Design the conductor that joins one load terminal of an AC switch to its chip, on top of a ceramic plate.

- Datum: centre of the ceramic, 16.8 x 31 mm, Y along its length.
- Chip: 8.9 mm square, centred at (2.7, 9.8), soldered down; gives off 16 W.
- Terminal toe: X 3.7 to 7.2, Y -13.6 to -9.8.
- Pin foot: X 4.35 to 5.55, Y -9.3 to -6.3.
- Strap from the other chip: lands at X 4.5 to 7.1, Y -2.85 to 2.65.
- Other pole's copper: X -7.4 to -3.5 over the full length, and X -7.4 to 2.0 for Y -5.8 to 3.6. Keep 1.5 mm away, under gel.
- Gate pad, within a few volts: X 0.75 to 3.0, Y -14.5 to -7.3.
- Current 35 A; 50,000 a year.

Four things land on this conductor, three of them in a row along one edge of the ceramic. So it is a strip 3.9 mm wide and 29 long, with a 9.4 mm square at its upper end for the chip. The square leaves 0.25 mm round the chip for solder.

Strip and square keep 1.5 mm from the other pole everywhere. The gate pad is at nearly the same voltage, so 0.5 mm is enough there. A bare margin of 1 mm remains to the ceramic's edge.

The foil is 0.3 mm thick, so the strip has 1.17 mm². That is little for 35 A, but the run from toe to chip is about 15 mm: 0.22 milliohm x 35² = 0.3 W at most, which the ceramic below carries off.

Oxygen-free copper suits the braze to the ceramic. The piece is blanked from foil, with 0.5 mm corner radii.

The part in build123d (millimetres):

```python
"""Copper land T1."""

from build123d import *

CORNER_R = 0.5  # corners of stamped outlines
CERAMIC = (16.8, 31, 0.63)
FOIL_T = 0.3
MARGIN = 1
LAND_GAP = 1.5
BACKING = (CERAMIC[0] - 2 * MARGIN, CERAMIC[1] - 2 * MARGIN)
CHIP_SEAT = 9.4
CHIP_X, LAND_W = (BACKING[0] - CHIP_SEAT) / 2, BACKING[0] - CHIP_SEAT - LAND_GAP
CHIPS = [(-CHIP_X, -1.1), (CHIP_X, 9.8)]
chip = CHIPS[1]

side = 1 if chip[0] > 0 else -1
with BuildPart() as land:
    with BuildSketch() as outline:
        with Locations((side * (BACKING[0] - LAND_W) / 2, 0)):
            Rectangle(LAND_W, BACKING[1])
        with Locations(chip):
            Rectangle(CHIP_SEAT, CHIP_SEAT)
        fillet(outline.vertices(), CORNER_R)
    extrude(amount=FOIL_T)

result = land.part
```
